An oil-filled transformer carries its level gauge on the 5 mm steel front plate of its tank, and the gauge needs a mount there. Measured from the gauge's centre, the plate has a 32 mm hole, through which a 24 mm float and a 16 mm bearing pass. The gauge and its gasket are 58 mm square; four M5 screws on a 42 mm square hold them and reach 8.8 mm into the mount. Behind it are hot oil and gas at up to 0.7 bar, and nothing may leak out along the screws. We need 1,200 a year.

The screws need more thread than a 5 mm plate can give, and a hole right through would bypass the gasket. So the mount is a 15 mm block of S235 steel, welded on all round. Its M5 holes are blind: threaded 10.5 mm deep for the 8.8 mm of screw, and drilled 12 mm, which leaves 3 mm of steel below the full bore.

The outline repeats the gauge's 58 mm square, with 5 mm corner radii, so the whole gasket is backed. The 32 mm bore continues the plate's hole and lets the float through. A laser cuts outline and bore from plate; the four holes are then drilled and tapped.

CAD program (CadQuery, mm):

```python
"""Gauge pad. Its screw holes are blind, so that nothing passes the gasket."""

import cadquery as cq

UNC_3_8 = (9.5, 25.4 / 16)
UNC_1_2 = (12.7, 25.4 / 13)
TAP_DRILLS = {UNC_3_8: 8, UNC_1_2: 10.8}
M5 = (5, 0.8)
GAUGE_W = 58
GAUGE_HOLE = 32
GAUGE_SCREWS = 42
GAUGE_PAD = 15
GAUGE_THREAD, GAUGE_DRILLED = 10.5, 12  # the pad's blind holes
GAUGE_CORNER_R = 5
SIDES = (-1, 1)
GAUGE_HOLES = [(i * GAUGE_SCREWS / 2, j * GAUGE_SCREWS / 2) for i in SIDES for j in SIDES]


def tap_drill(thread):
    return TAP_DRILLS.get(thread, round(thread[0] - thread[1], 1))


pad = (
    cq.Workplane("XY")
    .box(GAUGE_W, GAUGE_W, GAUGE_PAD, centered=(True, True, False))
    .edges("|Z")
    .fillet(GAUGE_CORNER_R)
    .faces(">Z")
    .workplane()
    .hole(GAUGE_HOLE)
    .pushPoints(GAUGE_HOLES)
    .hole(M5[0], GAUGE_THREAD)
    .pushPoints(GAUGE_HOLES)
    .hole(tap_drill(M5), GAUGE_DRILLED)
)

result = pad
```
